Each of a floor robot's two wheel arms is an open gear case that needs closing on its outboard side. The cover also forms the arm's outer pivot. Sizes run from the motor's axis at the back of the case.

- The case's rim lies 14 mm outboard, on a wall 2 mm thick. Its outline is drawn round circles of radius 14.5 at the motor and 22.5 at the wheel axle, 55.5 away.
- Screw bosses for 2.2 mm countersunk screws: 17 along and 14.2 to each side; 38.5 along and 17.3 to each side.
- Gear pins, 2 mm, end 16 outboard at 13.5 and 31.5 along. The gear on the second has a hub of 7.6 that ends 13.3 outboard.
- A bush 6 x 10 x 6 for the axle lies from 9.2 to 15.2 outboard and takes up to 20 N. The axle's journal ends at 14.6.
- The pivot turns in a bore of 8.2, from 17.3 to 19.5 outboard.
- The left arm is a mirror image of the right.
- 100,000 a year.

Since the two arms are mirrored, I keep every feature symmetrical about the line from motor to axle. One ABS moulding then serves both sides from one mould.

It is a 2 mm plate. A hollow trunnion of 8 mm stands on the motor's axis, with a 12 mm shoulder that stops just short of the bearing's wall. The core in the trunnion, 4.4 mm across, keeps it from sinking as it cools. A shallow spigot inside the motor end places the cover on the case before the screws go in.

The bush sits in a boss that reaches 4.8 mm into the case. Its seat is blind, so hair can't reach the journal; the outer face is raised by 0.8 mm there to keep 1.6 mm of floor. At 20 N the journal presses with 20 / (6 × 5.4) = 0.6 MPa.

The gear pins end in blind holes and so can't creep out. But the holes end at 16, and a standard 2 x 16 pin may be 0.5 mm over, and would hold the cover that far off the rim. Holes deep enough for it don't fit: with 0.2 mm free and their floor of 0.8 mm they would stand out to 17.5, and the bearing's wall begins at 17.3. So I ask the arm's designer for pins 15.6 ± 0.2 mm long, which leaves at least 0.2 mm free and 1.4 mm of pin in the hole. A ring 0.5 mm high round the second one carries that gear's hub.

The model, in FreeCAD:

```python
"""Arm cover."""

import math
import FreeCAD as App
import Part
from FreeCAD import Vector

WALL = 2
DRAFT = 0.6  # degrees
SMALL_CLEAR = 2.4
PRESS = 0.04
CASE_RIM = 14
CASE_TOP = 16
PIN_D = 2
PIN_CAP = 0.8
PINION_Z, FIRST_Z, SECOND_Z = 12, 42, 48
WHEEL_GEAR_Z = 48
GATE_ROOM = 0.5
HUB_D = 7.6
FINE, MIDDLE, COARSE = 0.5, 0.6, 0.8  # modules
FIRST_X = FINE * (PINION_Z + FIRST_Z) / 2
SECOND_X = FIRST_X + MIDDLE * (PINION_Z + SECOND_Z) / 2
ARM_L = SECOND_X + COARSE * (PINION_Z + WHEEL_GEAR_Z) / 2
ARM_SCREWS = [(17, 14.2), (17, -14.2), (38.5, 17.3), (38.5, -17.3)]
COVER_BUSH_Z = 9.2
ARM_X = 119
WELL = (100.5, 136.6, -46.3, 61.6)
TRUNNION_D = 8


def polar(radius, angle, x=0, y=0):
    return Vector(x + radius * math.cos(math.radians(angle)), y + radius * math.sin(math.radians(angle)), 0)


def disc(d, z0, z1, x=0, y=0, draft=0):
    """A disc extruded from z0, where its size holds, to z1. It narrows by the draft, or widens if that is negative."""
    height = abs(z1 - z0)
    base, way = Vector(x, y, z0), Vector(0, 0, z1 - z0)
    if not draft:
        return Part.makeCylinder(d / 2, height, base, way)
    return Part.makeCone(d / 2, d / 2 - height * math.tan(math.radians(draft)), height, base, way)


def lead_ins(d, places, z, way, depth=0.4):
    """Chamfers at the mouths of holes that run from z upward (way 1) or downward (-1)."""
    return [Part.makeCone(d / 2 + depth, d / 2 - 0.05, depth + 0.05, Vector(x, y, z), Vector(0, 0, way)) for x, y in places]


def countersinks(places, z, way):
    holes = [disc(SMALL_CLEAR, z, z + way * (WALL + 1.5), x, y) for x, y in places]
    return holes + lead_ins(SMALL_CLEAR, places, z, way, 1)


def arm(z0, z1, by=0):
    """The arm's outline, a band drawn tight round its two ends, extruded from z0 to z1."""
    r0, r1 = 14.5 + by, 22.5 + by
    side = math.degrees(math.acos((r0 - r1) / ARM_L))
    a, b = polar(r0, side), polar(r0, -side)
    c, d = polar(r1, -side, ARM_L), polar(r1, side, ARM_L)
    wire = Part.Wire([
        Part.Arc(a, polar(r0, 180), b).toShape(),
        Part.LineSegment(b, c).toShape(),
        Part.Arc(c, polar(r1, 0, ARM_L), d).toShape(),
        Part.LineSegment(d, a).toShape(),
    ])
    wire.translate(Vector(0, 0, z0))
    return Part.Face(wire).extrude(Vector(0, 0, z1 - z0))


def thrust_ring(d, x, z, way):
    return disc(d, z, z + way * GATE_ROOM, x).cut(disc(d - 1.8, z, z + way * GATE_ROOM, x))


pins = [(FIRST_X, 0), (SECOND_X, 0)]

spigot = arm(CASE_RIM - 1.5, CASE_RIM, -WALL - 0.15).cut(arm(CASE_RIM - 1.5, CASE_RIM, -WALL - 1.35))
spigot = spigot.common(Part.makeBox(22, 40, 1.5, Vector(-20, -20, CASE_RIM - 1.5)))

pads = [
    spigot,
    disc(12, CASE_TOP, WELL[1] - 0.55 - ARM_X),
    disc(TRUNNION_D, CASE_TOP, WELL[1] + 2.4 - ARM_X, draft=DRAFT),
    disc(13.6, CASE_RIM, COVER_BUSH_Z, ARM_L, draft=DRAFT),
    disc(13.6, CASE_TOP, CASE_TOP + PIN_CAP, ARM_L),  # closes the bush's seat
    thrust_ring(HUB_D, SECOND_X, CASE_RIM, -1),
]
pads += [disc(4.4, CASE_TOP, CASE_TOP + PIN_CAP, x, y) for x, y in pins]

pockets = [
    disc(4.4, CASE_RIM, CASE_TOP + 2.4, draft=DRAFT),
    disc(10 - 2 * PRESS, COVER_BUSH_Z + 6, COVER_BUSH_Z, ARM_L, draft=-DRAFT),
]
pockets += lead_ins(10, [(ARM_L, 0)], COVER_BUSH_Z, 1)
pockets += countersinks(ARM_SCREWS, CASE_TOP, -1)

# Blind holes, which keep the gears' pins in
pockets += [disc(PIN_D + 0.04, CASE_RIM, CASE_TOP, x, y) for x, y in pins]  # for pins 15.6 +-0.2 long
pockets += lead_ins(PIN_D + 0.04, pins, CASE_RIM, 1, 0.3)

cover = arm(CASE_RIM, CASE_TOP).multiFuse(pads).removeSplitter()
for pocket in pockets:
    cover = cover.cut(pocket)

result = cover.removeSplitter()
Part.show(result)
```
